At the head of a stacker's moving mast, a leaf chain runs over a wheel at each side, and at one side a 6 mm sensor lead runs along with it. The chain is 29 mm wide over its pins and 14 mm high; its middle must run at a radius of 75 mm, and so must the lead's. The wheel turns on two 6305 bearings (25 x 62 x 17 mm) on a 25 mm shaft. From the inner bearing's inner face, the chain's middle lies at 18 mm, a shaft circlip at 36 mm and the lead's middle at 42 mm. A plate passes 90 mm above the shaft's axis. The chain pulls with 7.5 kN on each side, at about 7 rpm. Yearly need: 600.

Both chain strands pull down, so the wheel carries 15 kN. I set the bearings at 0 to 17 mm and 19 to 36 mm, with the chain midway, so each takes 7.5 kN. A 2 mm lip between their seats locates both.

The wheel is round throughout and comes off a lathe in C45. The chain's groove is 30 mm wide with its floor at a radius of 68 mm, which puts the middle of a 14 mm chain at 75. The lead has its own groove, 8 mm wide with its floor at 72 mm; a 5 mm rib keeps the chain off it. The rims reach 79 mm and clear the plate above by 11.

Past the second bearing the bore opens by 2 mm, so that bearing slides freely under the lead's groove and is pressed only over its own seat. Circlip and pliers have ample room in the same bore. Both sides use the same wheel, and one lead groove stays empty, which saves a second part number.

CAD program (build123d, mm):

```python
"""Sheave."""

from build123d import *

BALL_FIT = 0.012
CHAIN_X = 60
CHAIN_H = 14
CHAIN_R = 75
SHEAVE_X = 42
SHEAVE_W = 50
SHEAVE_RIM = CHAIN_R + 4
LEAD_D, LEAD_X = 6, 84  # the carriage's one lead runs beside the right chain
SHEAVE_HUB_W = 2 * (CHAIN_X - SHEAVE_X)  # over its two bearings, which share the chain's load evenly


def lathed(profile):
    """Revolves (radius, z) points about z; a third number chamfers that corner."""
    with BuildPart() as part:
        with BuildSketch(Plane.XZ) as half:
            Polygon(*[p[:2] for p in profile], align=None)
            for p in profile:
                if len(p) > 2:
                    chamfer(half.vertices().sort_by_distance((p[0], p[1], 0))[0], p[2])
        revolve(axis=Axis.Z)
    return part.part


tread, rim, floor, seat = CHAIN_R - CHAIN_H / 2, SHEAVE_RIM, CHAIN_R - LEAD_D / 2, (62 - BALL_FIT) / 2
chain, near, far = CHAIN_X - SHEAVE_X, LEAD_X - SHEAVE_X - LEAD_D / 2 - 1, LEAD_X - SHEAVE_X + LEAD_D / 2 + 1

result = lathed([(seat, 0, 0.5), (rim, 0, 0.5), (rim, chain - 15), (tread, chain - 15), (tread, chain + 15), (rim, chain + 15), (rim, near), (floor, near), (floor, far), (rim, far), (rim, SHEAVE_W, 0.5),
               (seat + 1, SHEAVE_W), (seat + 1, SHEAVE_HUB_W + 1), (seat, SHEAVE_HUB_W), (seat, SHEAVE_HUB_W - 17), (27.5, SHEAVE_HUB_W - 17), (27.5, 17), (seat, 17)])
```
